- Two of these, one on the other, keep a light plastic charging dock from being dragged when a robot breaks away from its magnet.
- The pull is 1.5 N, level, 45 mm above the floor. The rest of the dock weighs about 90 g, and its rubber feet can be trusted for a friction coefficient of 0.6.
- Datum: the dock's centre on the floor, front toward -y.
- Room: 41 mm to each side, y from -44 to 34, z from 7 to 14 for both together.
- Plastic pillars pass through at (±18, -22) and (0, 9), up to 7.6 mm across.
- A cable chimney, up to 8 mm across, passes at (0, 24).
- Fixing points for 2 mm screws: (±16, -2).
- Dry rooms, with the odd spilt water bowl.
- 60,000 a year.

To stand still the dock must weigh 1.5 / 0.6 = 2.5 N, or 255 g, so the two weights owe at least 165 g. A steel disc 74 mm across and 3 mm thick weighs 96 g after its holes, and two give 192 g. That leaves some margin for dust under the feet.

The disc is centred 4 mm forward of the dock's middle, which fits it between the front wall and the room's rear limit. Four 8.5 mm holes clear the pillars and the chimney, and two 3 mm holes take the screws.

Two 3 mm discs are better than one of 6 mm: the 3 mm holes would be only half as wide as such a plate is thick, and would break punches. Mild steel strip is the cheapest weight that fits the height. The blanks are tumbled to take off the burr, then zinc-plated against spilt water.

The model, in CadQuery:

```python
"""Dock weight. x and y are counted from the dock's centre; z = 0 is the weight's underside, 7 mm above the floor for the lower one and 10 mm for the upper."""

import cadquery as cq

DOCK_PILLARS = ((-18, -22), (18, -22), (0, 9))
WEIGHT_D = 74
WEIGHT_T = 3
WEIGHT_Y = -4
WEIGHT_SCREWS, WEIGHT_LEAD = ((-16, -2), (16, -2)), (0, 24)
BALLAST_HOLE = 3
WEIGHT_HOLE = 8.5


def make_dock_weight():
    return (
        cq.Workplane("XY")
        .pushPoints([(0, WEIGHT_Y)])
        .circle(WEIGHT_D / 2)
        .pushPoints([*DOCK_PILLARS, WEIGHT_LEAD])
        .circle(WEIGHT_HOLE / 2)
        .pushPoints(WEIGHT_SCREWS)
        .circle(BALLAST_HOLE / 2)
        .extrude(WEIGHT_T)
    )


result = make_dock_weight()
```
